A drone's stabilised camera, 20 g, hangs from this part, which in turn hangs from the aircraft's deck on four silicone dampers. Datum: the vertical yaw axis, z 0 at the yaw motor's top face, +y to the rear; mm.

- Dampers at (±14.3, ±11). Each has a neck 3 across and 1.2 long between wider collars, and is fitted after the motor. The deck is at z 6.3.
- Yaw motor below: 13 across, 5.4 high, M1.6 threads at (±3.5, 0). Its lead has a seven-way plug, which needs a window of 8.4 x 3 to get through to the deck behind the motor.
- A tab on the turning side, 3 wide, lies at radius 6.9 to 8.3, centred on +y, with its top at z -2.5. It must be stopped at 25° each way against 5 mN m.

The bay's side walls are at x ±20. Landings throw up grass and dust. Five times the weight is 1 N. Yearly need: 30,000.

The dampers' necks fix the thickness at 1.2 mm. Their collars can't pass a plain hole, so each 3 mm hole opens outward through a 2.2 mm throat. The soft neck is squeezed in from the side and can't slip out by itself.

With only 1 N to carry, ABS is strong enough, and an injection mould gives the rings below at no extra step. The outline has a round ear at each damper and is waisted between them to save weight.

Two rings hang round the motor, 2 and 4 mm deep, to keep grass out. The inner one clears the motor by 0.4 mm all round. It also stops the yaw: a gap of 37° each side of +y leaves the tab, which takes up 12° each side, its 25°. At that radius 5 mN m is about 0.7 N.

Two 1.8 mm holes take the motor's screws, and an 8.4 x 3 mm window behind it passes the plug. The plug goes through before the motor is seated, as the motor's rim then covers up to 0.4 mm of the window.

The model, in OpenSCAD:

```openscad
// Gimbal plate, placed as in the aircraft: the yaw axis stands at x 0, y -55, and the brief's z 0 is at z 36.7.

$fn = 96;
eps = 0.01;

PITCH_Z = 17.7;
YAW_Y = -55;
M16_CLEAR = 1.8;  // ISO 273 for M1.6
PLUG_WAY = [8.4, 3];
PLATE_Z = PITCH_Z + 19;
PLATE_T = 1.2;
DAMPERS = [for (y = [-66, -44], side = [1, -1]) [side * 14.3, y]];
DAMPER_HOLE = 3;
DAMPER_THROAT = 2.2;
YAW_GAP = 37;
STATOR_HOLES = 3.5;

x = DAMPERS[0][0];
front = DAMPERS[0][1];
rear = DAMPERS[2][1];
ears = [
    [x, front, 4], [x + 10, YAW_Y, -7.5], [x, rear, 4],
    [-x, rear, 4], [-x - 10, YAW_Y, -7.5], [-x, front, 4]
];

function polar(radius, degrees) = radius * [cos(degrees), sin(degrees)];

// A symmetric outline from its +x half.
function whole(half) = concat(half, [for (i = [len(half) - 1 : -1 : 0]) [-half[i][0], half[i][1]]]);

// Direction of the outward normal on the tangent from circle a to circle b.
function normal_angle(a, b) =
    let (d = [b[0] - a[0], b[1] - a[1]])
    atan2(d[1], d[0]) - asin((b[2] - a[2]) / norm(d)) - 90;

// A closed outline of tangents and arcs round circles [x, y, radius], anticlockwise; a negative radius makes a hollow.
function belt(arcs, steps = 32) =
    let (n = len(arcs))
    [for (i = [0 : n - 1])
        let (
            c = arcs[i],
            start = normal_angle(arcs[(i + n - 1) % n], c),
            end = normal_angle(c, arcs[(i + 1) % n]),
            turn = (end - start + 540) % 360 - 180
        )
        for (k = [0 : steps]) [c[0], c[1]] + polar(c[2], start + turn * k / steps)];

// A ring under the plate, its wall thinning toward the foot.
module ring(outer, foot, draft = 2) {
    height = PLATE_Z - foot;
    lean = height * tan(draft);
    r = outer / 2;
    bore = r - 1.3;
    translate([0, YAW_Y, PLATE_Z])
        rotate_extrude()
            polygon([
                [bore + lean, -height], [r - lean, -height],
                [r, 0], [r, eps], [bore, eps], [bore, 0]
            ]);
}

module keyhole() {
    throat = whole([[DAMPER_THROAT / 2, 0], [DAMPER_THROAT / 2, 2.6], [DAMPER_THROAT / 2 + 1, 4.4]]);
    translate([0, 0, PLATE_Z - 1])
        linear_extrude(3) {
            circle(d = DAMPER_HOLE);
            rotate(-90) polygon(throat);
        }
}

module gimbal_plate() {
    difference() {
        union() {
            translate([0, 0, PLATE_Z])
                linear_extrude(PLATE_T)
                    polygon(belt(ears));

            // two rings shield the yaw motor
            ring(23, PLATE_Z - 2);
            difference() {
                ring(16.4, PLATE_Z - 4);
                // the ends of a gap in the inner ring stop the yaw arm's tab
                translate([0, YAW_Y, PLATE_Z - 5])
                    linear_extrude(6)
                        polygon(concat([[0, 0]], whole([polar(9, 90 - YAW_GAP), polar(9, 78)])));
            }
        }

        // the dampers' necks are pushed sideways into keyholes
        for (at = DAMPERS)
            translate(at)
                rotate(at[0] < 0 ? 180 : 0)
                    keyhole();

        for (side = [1, -1])
            translate([side * STATOR_HOLES, YAW_Y, PLATE_Z - 1])
                cylinder(d = M16_CLEAR, h = PLATE_T + 2);

        translate([0, YAW_Y + 7.6, PLATE_Z - 0.1])
            linear_extrude(2.1)
                offset(r = 0.4) offset(delta = -0.4)
                    square(PLUG_WAY, center = true);
    }
}

gimbal_plate();
```
